- Four of these are needed a year, one for each end stop of two gas tanks in a re-entry capsule.
- The pad lies between a tank's round end and the metal stop, so that the wrapped tank never touches metal.
- Datum: the centre of the tank's end dome.
- Tank side: a sphere of 212.5 mm radius.
- Stop side: a cylindrical cup of 218.1 mm radius in a 25 mm thick plate, running from 16° to 71° below the tank's axis.
- Load: 4.1 kN along the tank's axis.
- It must touch across its full width before any load comes, and must stay on the stop when the tank is lifted out.

Between a sphere and a cylindrical cup the gap isn't even. It is 5.6 mm in the middle of the plate and 12.5² / (2 × 212.5) = 0.37 mm more at the edges. A 6 mm strip is squeezed by 0.4 mm in the middle and still just touches at both edges.

I cut it from solid silicone sheet, 25 mm wide like the stop, and lay it to the curve; a mould for four strips isn't worth making. It is bonded to the cup.

The strip covers 50°, from 18° to 68° below the axis, which keeps its ends 2° to 3° inside those of the cup. Seen along the axis it covers 25 × 212 × (sin 68° − sin 18°) = 3,280 mm². The 4.1 kN push then gives about 1.2 MPa on average.

The model, in build123d:

```python
"""Stop pad. The origin is the centre of the tank's end dome; x runs outward along the tank's axis, y up and z across the stop."""

import math
from build123d import *

def tan(a):
    return math.tan(math.radians(a))


TANK_D = 425
CRADLE_T = 25
PAD_T, PAD_SQUEEZE, PAD_ARC = 6, 0.4, (18, 50)


def lifted(places, by):
    return [p * Pos(0, 0, by) for p in places]


def drill(sets):
    """Drills and taps the part that is being built."""
    for h in sets:
        over = 0 if h.blind else 1
        with Locations(*lifted(h.places, 1)):
            Hole(h.d / 2, 1 + h.depth + over)
            if h.blind and h.pitch:
                Hole((h.d - h.pitch) / 2, 1 + h.drilled)
        if h.pointed:
            with Locations(*lifted(h.places, -h.drilled)):
                Cone(0, (h.d - h.pitch) / 2, (h.d - h.pitch) / 2 / tan(59), align=DOWN, mode=Mode.SUBTRACT)


def bar(r0, r1, z0, z1):
    return [(r0, z0), (r1, z0), (r1, z1), (r0, z1)]


DOWN = (Align.CENTER, Align.CENTER, Align.MAX)
PAD_R = TANK_D / 2 - PAD_SQUEEZE + PAD_T
section = bar(PAD_R - PAD_T, PAD_R, -CRADLE_T / 2, CRADLE_T / 2)
first = -sum(PAD_ARC)
span = PAD_ARC[1]
holes = ()

with BuildPart() as part:
    with BuildSketch(Plane.XZ.rotated((0, 0, first))):
        Polygon(*section, align=None)
    revolve(axis=Axis.Z, revolution_arc=span)
    drill(holes)

result = part.part
```
